Two sockets in a vehicle connector, line and neutral, each carry 32 A for hours. This is the design of one of them; depths are measured from the connector's mating face.
- It receives a 3.6 mm pin of the car's inlet.
- The plastic nose guides it in a bore of at least 6.0 mm down to a step at 24 mm, and of at least 8.1 mm behind that.
- A silicone disc with a 7.6 mm hole seals around it from 42 to 44.65 mm.
- A retainer with a 5.5 mm hole closes the back at 44.65 mm and must hold the socket against push and pull.
- A fine-stranded 6 mm² copper core is crimped on first. The retainer then slides over the crimp from behind and surrounds it up to 52.65 mm, so the crimp may nowhere be wider than the 5.5 mm hole.
- Temperature rise at most 50 K. The whole connector may need 100 N to plug in.
- Rain can enter the open front and must not get into the core.
- 60,000 a year.

A good joint needs firm pressure, and plugging in needs little force. The front is bored 3.7 mm and slit into four fingers 13 mm long and 1 mm thick. They are closed to 3.3 mm, so the pin spreads each by 0.15 mm. That gives 3 x 110,000 x 0.3 x 0.15 / 13³ = 7 N per finger, and at a friction of 0.25 about 7 N to plug in one contact. A coned mouth leads the pin in.

Phosphor bronze keeps its spring when warm, and silver keeps the contact resistance low. The fingers have 12.4 mm² of metal, or 2.6 A/mm².

An 8 mm body lies between the nose's step and the retainer, which fixes the socket both ways. It is also 0.4 mm larger than the hole of the silicone disc.

The front bore and the 3.5 mm crimp bore are both blind. About 14 mm of solid metal lies between them, so rain in the mouth cannot creep into the strands. Being round throughout, the part is turned from bar and then slit.

The part in build123d (millimetres):

```python
"""Power contact. A sleeve with a coned mouth, slit into four fingers, which are then closed to under the pin's size."""

from math import radians, sin
from build123d import *

LINE, NEUTRAL, EARTH, PROXIMITY, CONTROL_PILOT = (-7.85, 6.8), (7.85, 6.8), (0, -10.6), (-10.65, -5.6), (10.65, -5.6)  # SAE J1772: to the left and up, seen on the face
CONTACTS = {  # SAE J1772 pin; diameters of its bore, the fingers, body, crimp barrel, its bore, the retainer's collar and the tube; the fingers' tip
    "power": dict(at=[LINE, NEUTRAL], pin=3.6, bore=3.7, fingers=5.7, body=8, barrel=5.2, wire=3.5, collar=8.2, tube=9.9, tip=7),
    "earth": dict(at=[EARTH], pin=2.8, bore=2.9, fingers=4.7, body=7, barrel=5.2, wire=3.8, collar=10.6, tube=9, tip=5.5),
    "signal": dict(at=[PROXIMITY, CONTROL_PILOT], pin=1.5, bore=1.8, fingers=3.3, body=4.8, barrel=2.4, wire=1.3, collar=5.8, tube=6.6, tip=10),
}
SOCKET_SEAT = 24
SOCKET_FLOOR = 30.5
SOCKET_END = 55
CRIMP_L = 8
FINGER_L, FINGER_SLIT, FINGER_GRIP, FINGER_LAND = 13, 0.6, 0.15, 0.4  # the pin spreads each finger by its grip
RETAINER_AT = 44.65


def turned(*profile):
    """A profile of (radius, z) revolved about z."""
    with BuildPart() as solid:
        with BuildSketch(Plane.XZ):
            Polygon(*profile, align=None)
        revolve(axis=Axis.Z)
    return solid.part


kind = "power"
closed = True

c = CONTACTS[kind]
tip, root = c["tip"], c["tip"] + FINGER_L
bore, fingers, body, barrel, wire = (c[size] / 2 for size in ("bore", "fingers", "body", "barrel", "wire"))
lean, cone = closed * (bore - c["pin"] / 2 + FINGER_GRIP), fingers - FINGER_LAND - bore
slit, gap = FINGER_SLIT / 2, FINGER_SLIT / 2 - lean * sin(radians(45))
with BuildPart() as socket:
    add(turned((0, SOCKET_FLOOR + 0.6 * bore), (bore, SOCKET_FLOOR), (bore, root), (bore - lean, tip + cone), (bore + cone - lean, tip), (fingers - lean, tip), (fingers, root),
               (fingers, SOCKET_SEAT), (body, SOCKET_SEAT), (body, RETAINER_AT), (barrel, RETAINER_AT),
               (barrel, SOCKET_END), (wire, SOCKET_END), (wire, SOCKET_END - CRIMP_L), (0, SOCKET_END - CRIMP_L - 0.6 * wire)))
    for plane in (Plane.XZ, Plane.YZ):
        with BuildSketch(plane):
            Polygon((gap, tip), (slit, root), (-slit, root), (-gap, tip), align=None)
        extrude(amount=body, both=True, mode=Mode.SUBTRACT)

result = socket.part
```
